- Turns at up to 3,800 rpm in both directions and moves a nut that raises and lowers a model's landing gear.
- Datum: front face of its ball bearing; "ahead" is toward the nut.
- Bearing: 2.5 mm bore, 1.8 wide, inner ring 3.7 mm outside. It takes all thrust, both ways.
- Nut: M2.5 x 0.45, 4.2 mm long, centre 5.0 to 21.8 ahead, overrun included.
- Far support: a 2 mm plastic bore, from a wall face 24.1 ahead to a floor 25.55 ahead.
- Behind the bearing: a gear with a 2 mm bore, 4.3 long, that drives the screw and clamps the inner ring. Another pinion starts 6.5 behind the datum.
- Load: 26 N and 6 mN m rated, 44 N stalled.
- Quantity: 40,000 yearly.

Each diameter has one job, and before the thread is rolled they step down from the collar toward both ends, so the blank can be headed from C10C wire with hardly any waste. The collar, 3.4 mm across and 0.8 long, stays inside the 3.7 mm inner ring and never rubs the outer one.

The M2.5 thread is rolled over 21.7 mm, which covers the nut's travel apart from a 0.2 mm overhang at the far overrun. The plain shank behind it is 2.2 mm, the thread's pitch diameter, as a rolling blank needs.

The tip is 1.8 mm in its 2 mm bore. A headed length scatters, so both the tip's end and the thread's shoulder stand 0.4 mm off the plastic, and only the bearing sees thrust. The bearing seat, 2.5 mm, and the gear seat, 2.02 mm for a 0.02 press, are ground. The bearing seat is 1.6 mm long, 0.2 mm less than the bearing's width. At the full 1.8 mm, a ring a few hundredths narrow would let the gear stop on the seat's shoulder and leave the ring loose. The gear seat is 4.5 mm long and begins inside the ring, so the gear always meets the ring first and clamps it.

CAD program (CadQuery, mm):

```python
"""Lead screw along z: tip, thread, plain shank, collar, bearing seat and gear seat. The datum, the bearing's front face, is at z = 28.6; ahead is toward -z."""

import cadquery as cq

THREAD_D, THREAD_PITCH, THREAD_X = 2.5, 0.45, (4.9, 26.6)  # M2.5
BEARING_BORE = 2.5
BEARING_W = 1.8
BEARING_X = 28.6
SCREW_X, TIP_D, THRUST_D, THRUST_L, SEAT_D = (3.45, 34.7), 1.8, 3.4, 0.8, 2.02
SEAT_X = BEARING_X + BEARING_W - 0.2  # the bearing seat ends inside the ring, so that the gear clamps a narrow one too

steps = [SCREW_X[0], *THREAD_X, BEARING_X - THRUST_L, BEARING_X, SEAT_X, SCREW_X[1]]
screw = cq.Workplane("XY")
for d, z0, z1 in zip((TIP_D, THREAD_D, THREAD_D - 0.65 * THREAD_PITCH, THRUST_D, BEARING_BORE, SEAT_D), steps, steps[1:]):
    screw = screw.union(cq.Workplane("XY", origin=(0, 0, z0)).circle(d / 2).extrude(z1 - z0))

screw = screw.faces("<Z or >Z").edges().chamfer(0.25)
screw = (
    screw.edges("%CIRCLE")
    .filter(lambda e: abs(e.Center().z - THREAD_X[0]) < 0.01 and e.radius() > TIP_D / 2 + 0.01)
    .chamfer(0.25)
)
screw = (
    screw.edges("%CIRCLE")
    .filter(lambda e: abs(e.Center().z - SEAT_X) < 0.01 and e.radius() > SEAT_D / 2 + 0.01)
    .chamfer(0.15)
)

result = screw
```
